Please design the front half of a two-part piston for a 50 mm bore air cylinder. It holds the pressure seal and carries a magnet that trips switches outside the barrel.

Zero is the plane where it meets the rear half. The rod's 9.96 mm spigot passes through, and the rod's shoulder, 15.4 mm across, bears at 9.1 mm. A nut clamps the stack with about 6 kN; air adds 1,963 N.

It must take:
- a brittle ring magnet, 49 × 38 × 4 mm, next to the rear half;
- a piston seal, 50 × 41 × 3 mm;
- a 10 × 1.5 O-ring on the spigot;
- a rubber buffer, 34 mm across and 2.6 mm high, with a bead 35 × 0.8 mm round its back. Its back lies at 9.1 mm and it must stand 1 mm proud.

A wear band on the rear half does the guiding. Yearly need: 2,000.

The clamp load must not pass through the magnet, which would crack. A hub 37.7 mm across and 4.2 mm high therefore takes the load to the rear half and leaves the 4 mm magnet 0.2 mm of play.

The head ahead of it is 6.5 mm long and 49.4 mm across. That is 0.3 mm clear of the bore all round, so the wear band does the guiding and not the metal. Its seal groove is 41 mm at the floor and 3.15 mm wide.

A counterbore of 12.4 × 2 mm in the hub squeezes the O-ring, since air would otherwise leak along the spigot. The front recess is 1.6 mm deep, with an undercut at its floor where the buffer snaps in.

Turned 6061-T6 is light and does not draw off the magnet's field. Under the rod's shoulder it sees about 82 MPa (7,963 N ÷ 97 mm²), well below yield.

The part in CadQuery (millimetres):

```python
"""Piston 50."""

import cadquery as cq

EDGE = 0.3  # chamfer on ends and mouths
GLAND_DEPTH = 1.2
GLAND_WIDTH = 2
MAGNET_ROOM, HEAD_LENGTH = 4.2, 6.5
PISTON_GAP = 0.3  # to the bore
PISTON_SEAL_LAND = 1.5
PISTON_SEAL_WIDTH = 3.15
MAGNET_PLAY = 0.3
BUFFER_RECESS = 1.6
BEAD_WIDTH, BEAD_DEPTH = 0.8, 0.5  # a buffer snaps into an undercut at the floor of its recess

# Bore 50, stroke 40, female rod end
bore = 50
spigot = 10
piston_seal_groove, magnet_bore = 41, 38
buffer = 34

piston = bore - 2 * PISTON_GAP
hub = magnet_bore - MAGNET_PLAY
bead = buffer + 2 * BEAD_DEPTH
spigot_gland = spigot + 2 * GLAND_DEPTH


def boss(diameter, z0, z1):
    return cq.Workplane("XY", origin=(0, 0, z0)).circle(diameter / 2).extrude(z1 - z0)


top, seal_z = MAGNET_ROOM + HEAD_LENGTH, MAGNET_ROOM + PISTON_SEAL_LAND

head = boss(piston, MAGNET_ROOM, top).edges("%CIRCLE").chamfer(EDGE)
seal_groove = (
    cq.Workplane("XY", origin=(0, 0, seal_z))
    .circle(bore / 2)
    .circle(piston_seal_groove / 2)
    .extrude(PISTON_SEAL_WIDTH)
)

part = (
    boss(hub, 0, MAGNET_ROOM)
    .faces("<Z")
    .edges()
    .chamfer(EDGE)
    .union(head.cut(seal_groove))
    .cut(boss(spigot, 0, top))
    .cut(boss(spigot_gland, 0, GLAND_WIDTH))
    .cut(boss(buffer, top - BUFFER_RECESS, top))
    .cut(boss(bead, top - BUFFER_RECESS, top - BUFFER_RECESS + BEAD_WIDTH))
)

# Mouths of the gland, the buffer's recess and the spigot's bore
innermost = cq.selectors.RadiusNthSelector(0)
part = part.faces("<Z").edges(innermost).chamfer(EDGE)
part = part.faces(">Z").edges(innermost).chamfer(EDGE)
part = part.edges("%CIRCLE").edges(innermost).edges(">Z").chamfer(EDGE)

result = part
```
